In the gear stage that swings a robot finger sideways, a pinion has to be locked to its motor shaft, and this hub does the locking from below the teeth. With the pinion's axis and the underside of its teeth as datum, the pinion has a round neck 7.97 mm across that reaches 5.5 mm down, with a 3.1 mm radial hole 3 mm down; inside it is a 4 mm shaft with a flat 1.5 mm from the axis, and the peak torque is 0.9 N m. A driven wheel 29 mm across turns level with the teeth on an axis 21 mm away, a second one, 18 mm across, turns on that same axis from 3.8 mm down, and a fixed floor lies 5.8 mm down; the lock must stay reachable from the side, and 20 hubs are made a year.

The shaft's flat and the hole in the neck call for a radial set screw, and the hub is the thread that the thin neck can't offer. It is turned from 7075 and drilled once for M3.

At 0.9 N m the flat tries to lift the screw. Its flat point is 2 mm across and bears up to 1 mm off centre, so the thread sees about 0.9 / 0.001 = 900 N. The hub is 23.4 mm across, which gives 7.7 mm of thread in the aluminium. An M3 × 10 screw on the flat ends 0.2 mm inside the rim, where a key reaches it. The rim passes the smaller wheel by 21 − 9 − 11.7 = 0.3 mm, so it can't grow much.

The disc is 5 mm thick and ends 0.3 mm above the floor. It reaches under the large wheel, so an 11 mm boss, 0.5 mm high, rests against the pinion's teeth and keeps the disc that far below the wheel. The boss itself stays 1 mm outside the wheel's tips.

The part in CadQuery (millimetres):

```python
"""Pinion hub. Its boss lies against the underside of the teeth, and keeps it clear of the spread wheel."""

import cadquery as cq

PLATE_UNDER = -22
BEARING_PLATE_UNDER = -29
SPUR_LEVEL = {"spread": -25.7, "knuckle": -32, "middle": -35}  # underside of each wheel
PINION_NECK = {"spread": (8, PLATE_UNDER), "knuckle": (6.8, BEARING_PLATE_UNDER), "middle": (6.8, BEARING_PLATE_UNDER)}  # diameter, and the plate of the upper bush
PINION_HUB_D = 23.4
PINION_HUB_Z = (-31.2, -26.2)
PINION_HUB_EDGE = 0.6
PINION_BOSS_D = 11
HUB_SCREW_Z = sum(PINION_HUB_Z) / 2

HUB_LOW, HUB_HIGH = (round(z - SPUR_LEVEL["spread"], 2) for z in PINION_HUB_Z)

hub = (
    cq.Workplane("XY", origin=(0, 0, HUB_LOW))
    .circle(PINION_HUB_D / 2)
    .extrude(HUB_HIGH - HUB_LOW)
    .edges("%CIRCLE")
    .chamfer(PINION_HUB_EDGE)
    .faces(">Z")
    .workplane()
    .circle(PINION_BOSS_D / 2)
    .extrude(-HUB_HIGH)
    .faces(">Z")
    .workplane()
    .hole(PINION_NECK["spread"][0])
)

screw_hole = (
    cq.Workplane("YZ", origin=(0, 0, HUB_SCREW_Z - SPUR_LEVEL["spread"]))
    .circle(3 / 2)
    .extrude(PINION_HUB_D)
)  # M3

result = hub.cut(screw_hole)
```
